- Closes the side pocket in each of the two cheeks of a robot's forearm. One pocket holds a belt drive, the other winding cables. The same part should suit both sides.
- Datum: the wrist axis, with x back along the forearm, on the cheek's flat face.
- Pocket: x from -55 to 197. Its ends are round, with 51 mm radius at the wrist and 38 mm at the rear, and its sides bulge to ±53 at x = 38.
- Ten M4 threads in the cheek: (-59, 0), (201, 0), (-23, ±51.5), (38, ±56.5), (106, ±52.5), (174, ±39.5).
- A rubber gasket lies between, 0.8 mm thick when squeezed.
- Moving parts inside reach 7 mm beyond the cheek's face, and the topmost of the winding cables 7.5 mm.
- Coolant splashes, IP44, and knocks from workpieces.
- 600 a year.

The gasket needs a stiff, flat rim, and the pocket's contents need 7.5 mm of height. A shallow tray milled from 6061-T6 plate gives both, and 600 a year need no mould. It is painted.

The outline follows the pocket 10 mm further out: 272 mm long, about 126 mm at its widest, with end rounds of 61 and 48 mm joined by long arcs. It is symmetrical about the forearm's axis, as are the holes, so one part fits both cheeks.

The tray is 9 mm thick and hollowed 7 mm deep, which leaves a 2 mm skin. With the gasket, its inside stands 7.8 mm off the cheek, 0.3 mm clear of the topmost cable and 0.8 mm clear of the other moving parts.

The rim is 11 mm wide. The ten M4 screws stand about 6 mm from the outer edge, which leaves at least 1.4 mm of the cheek's face inside each hole for the gasket to seal on. Their heads are sunk 4.2 mm, with 4.8 mm of metal beneath. A 2 mm radius rounds the outer edge.

The model, in FreeCAD:

```python
"""Fork cover. z = 0 is the rim's underside, which lies on the gasket 0.8 off the cheek's face; z points outward."""

import math
import FreeCAD as App
import Part
from FreeCAD import Vector

CLEARANCE = {3: 3.4, 4: 4.5, 5: 5.5, 6: 6.6, 8: 9, 10: 11, 14: 15.5}
CHEEK_RIM = 10
COVER_FRONT, COVER_REAR, COVER_ARC, COVER_THICK, COVER_WALL = (-4, 61), (159, 48), 550, 9, 2  # end rounds: x, radius
COVER_SCREWS = [(-59, 0), (201, 0)] + [(x, side * z) for x, z in ((-23, 51.5), (38, 56.5), (106, 52.5), (174, 39.5)) for side in (1, -1)]


def cover_outline(inward=0.0):
    """Two end rounds, joined by two long arcs that touch both."""
    (x0, r0), (x1, r1) = COVER_FRONT, COVER_REAR
    x = (x1 * x1 - x0 * x0 + (COVER_ARC - r0) ** 2 - (COVER_ARC - r1) ** 2) / (2 * (x1 - x0))
    centre = Vector(x, -math.sqrt((COVER_ARC - r0) ** 2 - (x - x0) ** 2), 0)
    a, b = [centre + (Vector(end, 0, 0) - centre).normalize() * (COVER_ARC - inward) for end in (x0, x1)]
    top = centre + Vector(0, COVER_ARC - inward, 0)
    a_low, b_low, bottom = [Vector(p.x, -p.y, 0) for p in (a, b, top)]
    arcs = [
        Part.Arc(a, top, b),
        Part.Arc(b, Vector(x1 + r1 - inward, 0, 0), b_low),
        Part.Arc(b_low, bottom, a_low),
        Part.Arc(a_low, Vector(x0 - r0 + inward, 0, 0), a),
    ]
    return Part.Face(Part.Wire([arc.toShape() for arc in arcs]))


COVER_SPOT, COVER_SPOT_DEEP = 7.5, 4.2  # flat bottom
COVER_EDGE = 2


def make_fork_cover():
    cover = cover_outline().extrude(Vector(0, 0, COVER_THICK))
    top_edges = [e for e in cover.Edges if e.CenterOfMass.z > COVER_THICK - 0.01]
    cover = cover.makeFillet(COVER_EDGE, top_edges)
    room = cover_outline(CHEEK_RIM + 1).extrude(Vector(0, 0, COVER_THICK - COVER_WALL))
    cover = cover.cut(room)  # room for the pulleys and cables
    for x, y in COVER_SCREWS:
        cover = cover.cut(Part.makeCylinder(COVER_SPOT / 2, COVER_SPOT_DEEP + 0.5, Vector(x, y, COVER_THICK - COVER_SPOT_DEEP)))
        cover = cover.cut(Part.makeCylinder(CLEARANCE[4] / 2, COVER_THICK + 1, Vector(x, y, -0.5)))
    return cover


result = make_fork_cover()
Part.show(result)
```
